This is one of four arms that cross in pairs to raise the bed of an outdoor carrier; it holds three round bosses of 34.8 mm diameter, set across it on one line at 0, 402 and 804 mm from its rear pivot. Neighbouring arms pass side by side with their middles 38 mm apart and must keep at least 5 mm between them. In the worst-loaded pair a cylinder pushes on a cross tube 235 mm from the rear pivot and bends each arm upright by 0.9 kN m there, and by 0.4 kN m at the middle boss; if the relief valve opens, these rise by half. Yearly need: 800.

The load is bending in one plane, and the width is limited to 33 mm, so the arm should be tall and narrow. Standard box tube of 30 x 50 x 3 mm has a section modulus of about 5.3 cm³ after its rounded corners. At the cross tube 900 N m gives 170 MPa, and about 250 MPa with the relief valve open. S235 would yield there, so I take S355. The 30 mm width leaves 8 mm between passing arms.

Three 35 mm holes go through both side walls, which gives the bosses 0.2 mm of room to be lined up before welding. They leave 7.5 mm of height above and below. That is acceptable because the bending at the middle hole is less than half the peak.

The tube is 860 mm long, 28 mm past each end pivot, so 10.5 mm of wall remains beyond the end holes. Sawing and drilling stock tube needs no tooling, and all four arms are the same.

The part in CadQuery (millimetres):

```python
"""Scissor arm. It runs from its rear pivot, the origin, toward -y."""

import cadquery as cq

ARM = 804
ARM_TUBE = (30, 50, 3)
BOSS_HOLE = 35


def box_tube(wide, high, wall, length):
    """Box section along y, about its middle: wide along x, high along z."""
    outer = cq.Workplane("XY").box(wide, length, high).edges("|Y").fillet(1.5 * wall)
    inner = (
        cq.Workplane("XY")
        .box(wide - 2 * wall, length, high - 2 * wall)
        .edges("|Y")
        .fillet(0.5 * wall)
    )
    return outer.cut(inner)


holes = (
    cq.Workplane("YZ")
    .pushPoints([(y, 0) for y in (0, -ARM / 2, -ARM)])
    .circle(BOSS_HOLE / 2)
    .extrude(20, both=True)
)

result = box_tube(*ARM_TUBE, ARM + 56).translate((0, -ARM / 2, 0)).cut(holes)
```
